A rover's hull needs a lid over its front half, 60 a year, tight against spray. From centreline and axle, the hull is 126 mm to each side at -410, widens straight to 370 at -139, and stays so to the axle, where a rear lid follows across a 4 mm seal. Wheel plates 90 mm wide, centred on the axle, rise past the edge with their inner faces at ±359. M4 nuts wait at -16.5 (±150, ±240, ±330), at ±98.5 (-190, -300, -368) and at -272 (±130, ±205). A 76 mm column turns at (0, -95), with a rubber lip that runs on the lid. Motor leads of 6 mm pass at (±318, -44) in grommets for 16 mm holes. A disc of 344 mm turns 9 mm above the lid, with screws hanging 5 mm below it.

Only 4 mm is free under the turning screws, so nothing may stand up from the lid. I countersink all sixteen M4 screws to 9 mm. In 3 mm sheet that leaves a short land under the cone. The nuts are spread over five frame members, and the 5.5 mm holes leave each shank 0.75 mm all round, but a cone centres its screw: a nut out of line lifts its head by as much, at most 0.75 mm of the 4 mm free. Such a head seats on one side only, so each is set in sealant to keep spray out.

The sheet is 5052-H32, laser-cut and left flat. The holes are drilled and countersunk in a jig, since a laser cannot cut the cone. The rim is broken because hands meet it. Clear anodising adds only about 10 µm and gives the rubber lip a hard, smooth track.

The hole for the column is 80 mm, which leaves 2 mm all round, well inside the lip. Notches clear the wheel plates by 0.5 mm, so that the foam below can close the gap. The rear edge stops 2 mm short of the axle line, for half of the seal.

The model, in FreeCAD:

```python
"""Fore deck."""

import math

import FreeCAD as App
import Part
from FreeCAD import Vector

SHEET, SHEET_R = 3, 4  # hull sheet and its inside bend radius
STEEL = 8  # thickness of the wheel plates
HALF_W, NOSE_X, NOSE_Y = 370, 126, -410
SLANT = 48  # of the long front walls
RUN = math.cos(math.radians(SLANT))
RISE = math.sin(math.radians(SLANT))
CORNER_Y = NOSE_Y + (HALF_W - NOSE_X) * RISE / RUN
LAP_S = 184
SEAM = 4  # between the two decks
DECK_HOLE, DECK_CSK = 5.5, 9  # flush M4 screws
FLANGE_LINE = 16.5
SPINE_X = 82
RIB_S = LAP_S - 26
RIB_Y = NOSE_Y + RIB_S * RISE + 2 * SHEET * RUN
CROSS_SCREWS, SPINE_SCREWS = (-330, -240, -150, 150, 240, 330), (190, 300, 368)
RIB_SCREWS = (130, 205)
WHEEL_PLATE_W = 90
LEAD_IN = (318, -44)
LEAD_HOLE = 16
PIVOT_Y = -95
RISER_D = 76

SIDES = (1, -1)
UP = Vector(0, 0, 1)
FORE_SCREWS = [(x, -FLANGE_LINE) for x in CROSS_SCREWS]
FORE_SCREWS += [(side * (SPINE_X + FLANGE_LINE), -y) for side in SIDES for y in SPINE_SCREWS]
FORE_SCREWS += [(side * x, RIB_Y + FLANGE_LINE) for side in SIDES for x in RIB_SCREWS]


def deck(screws):
    """The half of the deck on one side of the axle, notched round the wheel plates."""
    notch_x = HALF_W - (SHEET + STEEL) - 0.5
    notch_y = -(WHEEL_PLATE_W + 1) / 2
    right = [(NOSE_X, NOSE_Y), (HALF_W, CORNER_Y), (HALF_W, notch_y), (notch_x, notch_y), (notch_x, -SEAM / 2)]
    points = [Vector(x, y, 0) for x, y in right + [(-x, y) for x, y in right[::-1]]]
    plate = Part.Face(Part.makePolygon(points + points[:1])).extrude(UP * SHEET)

    corners = [e for e in plate.Edges if e.BoundBox.ZLength > SHEET / 2 and e.CenterOfMass.y < CORNER_Y + 1]
    plate = plate.makeFillet(SHEET + SHEET_R, corners)

    holes = []
    for x, y in screws:
        holes.append(Part.makeCylinder(DECK_HOLE / 2, 3 * SHEET, Vector(x, y, -SHEET)))
        # a 90 degree countersink is as deep as its radius
        holes.append(Part.makeCone(0, DECK_CSK / 2, DECK_CSK / 2, Vector(x, y, SHEET - DECK_CSK / 2)))
    return plate.cut(holes)


part = deck(FORE_SCREWS)
holes = [Part.makeCylinder(RISER_D / 2 + 2, 3 * SHEET, Vector(0, PIVOT_Y, -SHEET))]
for side in SIDES:
    holes.append(Part.makeCylinder(LEAD_HOLE / 2, 3 * SHEET, Vector(side * LEAD_IN[0], LEAD_IN[1], -SHEET)))

result = part.cut(holes).removeSplitter()
Part.show(result)
```
